Dripping water must not get behind a robot's rear control panel, a 2 mm sheet 262 mm wide at the bottom, 320 at the top and 137 high, with 10 mm corners. From its lower edge, the opening in the plastic shell behind runs from 19 to 123 mm, 204 mm wide up to 70 mm and 284 mm wide from 86 mm. Six screws go into 5 mm threaded inserts that stand 2 mm proud of the shell: at 11 mm up (centre and ±122), at 127 mm (±147) and at 130 mm (centre). Forty are needed a year.

The inserts stop the panel 2 mm off the shell, so the gasket has to fill that gap with some pressure left. I use 3 mm sheet of soft closed-cell EPDM foam, squeezed by a third; open-cell foam would let water soak through. Foam needs little force for this, which suits a thin panel held by only six screws; solid rubber would bow the sheet between them.

The outline follows the panel and the inside follows the shell's opening, with 12 mm corners. The band is 19 mm wide at the bottom and 14 at the top. It narrows to about 8.5 mm where the opening steps out, and the top centre screw's hole leaves only 3.5 mm on each side; these are the places to watch in a water test.

Six 7 mm holes clear the inserts by 1 mm all round, so no foam gets trapped on the stops. Laser cutting needs no tool, which suits 40 a year.

CAD program (CadQuery, mm):

```python
"""Panel gasket. y = 0 is the shell's rim, 26 mm below the panel's lower edge."""

import cadquery as cq

GASKET_T = 3
PLATE_R = 10
GASKET_HOLE = 7  # round the inserts
WINDOW_R = 12
PANEL_PLAN, PANEL_SCREWS = [(131, 26), (160, 163)], [(122, 37), (147, 153)]  # up from the rim
PANEL_WINDOW = [(102, 45), (102, 96), (142, 112), (142, 149)]


def both(half):
    """A right half and its mirror image, in order round the outline."""
    return [*half, *[(-x, y) for x, y in reversed(half)]]


PANEL_HOLES = [*both(PANEL_SCREWS), (0, PANEL_SCREWS[0][1]), (0, PANEL_SCREWS[1][1] + 3)]


def rounded(corners, radius):
    return cq.Workplane("XY").polyline(corners).close().extrude(GASKET_T).edges("|Z").fillet(radius)


def make_panel_gasket():
    return (
        rounded(both(PANEL_PLAN), PLATE_R)
        .cut(rounded(both(PANEL_WINDOW), WINDOW_R))
        .faces(">Z")
        .workplane(origin=(0, 0, 0))
        .pushPoints(PANEL_HOLES)
        .hole(GASKET_HOLE)
    )


result = make_panel_gasket()
```
